A prosthetic hand is screwed to its forearm through this part, which also hooks the forearm's two covers in place.

Datum, in mm: the hand's flat face is y 0, the forearm lies toward -y, x is from the midline, z toward the back of the hand.

- Hand: outside oval 66 x 33; two sockets of 7.9 diameter, 1.8 deep, at x ±16, z -9.
- Forearm plate: lugs at y -23 on the same two centres, each with a collar of 7.5 diameter, 1.5 high. M4 screws clamp hand and plate together here.
- Covers: they begin at y -7.3 with a 68 x 40 outline. The upper T slot, from z 13.7 up, is 12.6 wide to y -12.7, then 44.6 wide to y -19.8. The lower, from z -2 down, is 6.6, then 46.6 wide. The lower cover also has a slot round each screw's centre, 11.6 wide, round below and open at z -2, from its front edge back to the lugs. The covers must stay outside the screws' clamp.
- Five 0.9 mm tendons pass at z 2.5, x -22.5, -14, -2, 12.5 and 18.5. Together they press the hand on with 305 N.
- Air behind it: 46 °C.
- Ten are needed each year.

The screws' clamp in warm air settles the material: PLA would creep, so I print it in ABS.

- A 7 mm ring leads from the hand's oval to the covers' outline.
- Two solid 11 mm bosses run from the ring back to the plate's lugs, so the clamp passes through them and not through the covers. The tendons' 305 N adds a mean of 2 MPa on the two boss ends, about 75 mm² each. But it passes 9.4 mm above the middle of those ends, and the 2.9 Nm that follow bring their upper edges to about 8 MPa. Each screw must keep about 300 N of clamp for the lower edges to stay shut, a small part of what an M4 can give.
- Collars of 7.5 x 1.5 mm in front and sockets of 7.9 x 1.8 mm behind centre hand and plate. The sockets are deeper than the collars, so the flat faces bear.
- The T keys are 12 and 44 mm wide above, 6 and 46 mm below, which leaves 0.3 mm on each side.
- Tendon holes are 3 mm and countersunk to 5 mm on the forearm's side, where the tendons arrive at an angle.
- Pockets 4.5 mm deep lighten the ring and the lower key.
- It prints standing on the boss ends, which keeps the clamped faces clean.

The model, in build123d:

```python
"""Wrist piece."""

from collections import namedtuple
from functools import cache
from build123d import *

Oval = namedtuple("Oval", "half top bottom sag corner")  # arched above and below, with round corners
BASE_POCKETS = [(-10.5, 8.5, 19, 6), (10.5, 8.5, 19, 6), (0, -6.5, 18, 10)]  # in the front of the ring, to lighten it
RING_POCKET_DEPTH = 4.5
KEY_POCKETS = [(0, -13, 17, 18)]  # in the back of the wrist's lower key, between the bosses
CUFF = Oval(33, 16.5, -16.5, 2.6, 14)
NOSE = Oval(34, 20, -20, 6, 11)
BODY = Oval(38, 30, -29, 9, 5)
RING_LENGTH, NOSE_LENGTH = 7, 16
LEAD_IN = 0.5  # chamfer on the collars; twice this on the keys' sharp edges and round the tendon holes
KEY_STEM, KEY_BAR = 6, 6.5  # the wrist's T keys along the arm
UPPER_KEY, LOWER_KEY, UPPER_KEY_Z = (12, 44), (6, 46), 14  # widths of stem and bar
WRIST_SCREWS = [(-16, -9), (16, -9)]
WRIST_BOSS = 11  # round each wrist screw, solid from the ring back to the plate's lug: the shells lie outside the screws' clamp
PILOT_D, PILOT_L = 7.5, 1.5  # collars round each wrist screw centre the wrist piece on the plate, and the palm on it
EXIT_Z = 2.5  # the tendons leave the wrist at this height
EXIT_X = {"Thumb": -22.5, "Index": -14, "Middle": -2, "Ring": 12.5, "Little": 18.5}
GUIDE_D = 3  # tendon holes in the wrist piece
FRONT = -RING_LENGTH - NOSE_LENGTH
PLAY = 0.3
SEAT_PLAY = 0.4
FLOOR_TOP = -2
LUG_THICK = 4
M4_CLEAR = 4.5


def across(y):
    """The plane square to the arm at y, with x and z as they are; it faces the elbow."""
    return Plane.XZ.offset(-y)


def oval(o, y, inset=0):
    with BuildSketch(across(y)) as sketch:
        half, top, bottom = o.half - inset, o.top - inset, o.bottom + inset
        sag = o.sag * half / o.half
        with BuildLine():
            ThreePointArc((half, top - sag), (0, top), (-half, top - sag))
            Line((-half, top - sag), (-half, bottom + sag))
            ThreePointArc((-half, bottom + sag), (0, bottom), (half, bottom + sag))
            Line((half, bottom + sag), (half, top - sag))
        make_face()
        fillet(sketch.vertices(), o.corner - inset)
    return sketch.sketch


def pockets(rows, y):
    """Rounded pockets across the arm at y, from rows of x, z, width and height."""
    with BuildSketch(across(y)) as sketch:
        for x, z, width, height in rows:
            with Locations((x, z)):
                RectangleRounded(width, height, 2)
    return sketch.sketch


def rod(d, a, b):
    a, b = Vector(a), Vector(b)
    return Solid.make_cylinder(d / 2, (b - a).length, Plane(a, z_dir=b - a))


NOSE_Y = -RING_LENGTH


@cache
def nose(inset=0):
    """The taper from the forearm down to the wrist."""
    with BuildPart() as taper:
        loft([oval(NOSE, NOSE_Y, inset).face(), oval(BODY, FRONT, inset).face()], ruled=True)
    return taper.part


def t_section(widths, z, play=0):
    stem, bar = (w / 2 + play for w in widths)
    neck, end = NOSE_Y - KEY_STEM + play, NOSE_Y - KEY_STEM - KEY_BAR - play
    with BuildSketch(Plane.XY.offset(z)) as section:
        Polygon((-stem, NOSE_Y), (-stem, neck), (-bar, neck), (-bar, end), (bar, end), (bar, neck), (stem, neck), (stem, NOSE_Y), align=None)
    return section.sketch.face()


def t_key(widths, z, way):
    """A T key of the wrist piece, from z upward (1) or downward (-1) to the outside of the nose."""
    with BuildPart() as key:
        extrude(t_section(widths, z), amount=BODY.top, dir=(0, 0, way))
        add(nose(), mode=Mode.INTERSECT)
        chamfer(max(key.edges().group_by(Axis.Y)[0], key=lambda edge: way * edge.center().Z), 2 * LEAD_IN)  # the sharp edge under the slope
    return key.part


def saddles(width, top, y):
    """Round under each wrist screw, and straight up from there."""
    with BuildSketch(across(y)) as sketch:
        for x, z in WRIST_SCREWS:
            with Locations((x, z)):
                Circle(width / 2)
                Rectangle(width, top - z, align=(Align.CENTER, Align.MIN))
    return sketch.sketch


def pilots(y):
    """The two collars that stand forward from the face at y."""
    with BuildPart() as collars:
        with BuildSketch(across(y)):
            with Locations(*WRIST_SCREWS):
                Circle(PILOT_D / 2)
        extrude(amount=-PILOT_L)
        chamfer(collars.edges().group_by(Axis.Y)[-1], LEAD_IN)
    return collars.part


def wrist_screw_holes():
    return [rod(M4_CLEAR, (x, PILOT_L, z), (x, FRONT - LUG_THICK, z)) for x, z in WRIST_SCREWS]


@cache
def make_wrist_piece():
    with BuildPart() as wrist:
        loft([oval(CUFF, 0).face(), oval(NOSE, NOSE_Y).face()], ruled=True)
        add([t_key(UPPER_KEY, UPPER_KEY_Z, 1), t_key(LOWER_KEY, FLOOR_TOP, -1), pilots(0)])
        extrude(saddles(WRIST_BOSS, FLOOR_TOP, NOSE_Y), amount=NOSE_LENGTH)
        extrude(pockets(BASE_POCKETS, 0), amount=RING_POCKET_DEPTH, mode=Mode.SUBTRACT)
        extrude(pockets(KEY_POCKETS, NOSE_Y - KEY_STEM - KEY_BAR), amount=-RING_POCKET_DEPTH, mode=Mode.SUBTRACT)
        add(wrist_screw_holes(), mode=Mode.SUBTRACT)
        add([rod(PILOT_D + SEAT_PLAY, (x, FRONT, z), (x, FRONT + PILOT_L + PLAY, z)) for x, z in WRIST_SCREWS], mode=Mode.SUBTRACT)
        with Locations(across(NOSE_Y)):
            with Locations(*[(x, EXIT_Z) for x in EXIT_X.values()]):
                CounterSinkHole(GUIDE_D / 2, GUIDE_D / 2 + 2 * LEAD_IN, RING_LENGTH, 90)
    return wrist.part


result = make_wrist_piece()
```
